The control area of an instrument's metal front panel needs a facing that carries the legends and hides two fixings. The panel is 212 mm wide. Positions are x right of centre and z from the body's underside.

Panel openings to keep clear: display, 66 x 16 with 1.5 corners, at (-34,97); four key holes of 11.2 diameter at x 16, 32, 48 and 64, z 89; four lamp holes of 4.2 above them at z 107. The keys are 10 across, flush with the metal, and move 0.5 mm. The ends of two 3 mm studs show at (±93,107) and should be covered. Air slots end at z 69 below, and rack screw heads begin at z 127.5 above; leave both free. Operators wipe the front with alcohol. Quantity: 1,000 a year.

Adhesive polyester film takes print and withstands alcohol. At 0.15 mm it hardly sinks the flush keys below the surface. A steel-rule die cuts it, a cheap tool that suits 1,000 a year.

The outline is 196 x 46 mm, centred at z 97. It runs to x ±98, which covers the stud ends with 3.5 mm to spare for the adhesive. It spans z 74 to 120, 5 mm above the air slots and 7.5 mm below the screw heads. The corners have a 1.5 mm radius, because square ones lift when wiped.

The display, keys and lamps get real openings of the same size and place as those in the metal. Film stretched over the keys would have to flex at each press, and here they move freely.

The part in build123d (millimetres):

```python
"""Overlay, drawn flat: y is the brief's height z, from the body's underside, and z here runs outward from the metal."""

from build123d import *

LABEL_T = 0.15
WINDOW_R = 1.5
KEYPAD = (0, 97)
OVERLAY_SIZE = (196, 46)
DISPLAY = (-34, 97)
DISPLAY_WINDOW = (66, 16)
KEYS = [(x, 89) for x in (16, 32, 48, 64)]
KEY_D = 10
LAMPS, LAMP_D = [(x, 107) for x, _ in KEYS], 3  # power, accelerating, normal, alarm
KEY_HOLE, LAMP_HOLE = KEY_D + 1.2, LAMP_D + 1.2


def control_openings():
    """The display, keys and lamps, through the front panel and its overlay."""
    with BuildSketch() as openings:
        with Locations(DISPLAY):
            RectangleRounded(*DISPLAY_WINDOW, WINDOW_R)
        with Locations(*KEYS):
            Circle(KEY_HOLE / 2)
        with Locations(*LAMPS):
            Circle(LAMP_HOLE / 2)
    return openings.sketch


with BuildPart() as overlay:
    with BuildSketch():
        with Locations(KEYPAD):
            RectangleRounded(*OVERLAY_SIZE, WINDOW_R)
        add(control_openings(), mode=Mode.SUBTRACT)
    extrude(amount=LABEL_T)

result = overlay.part
```
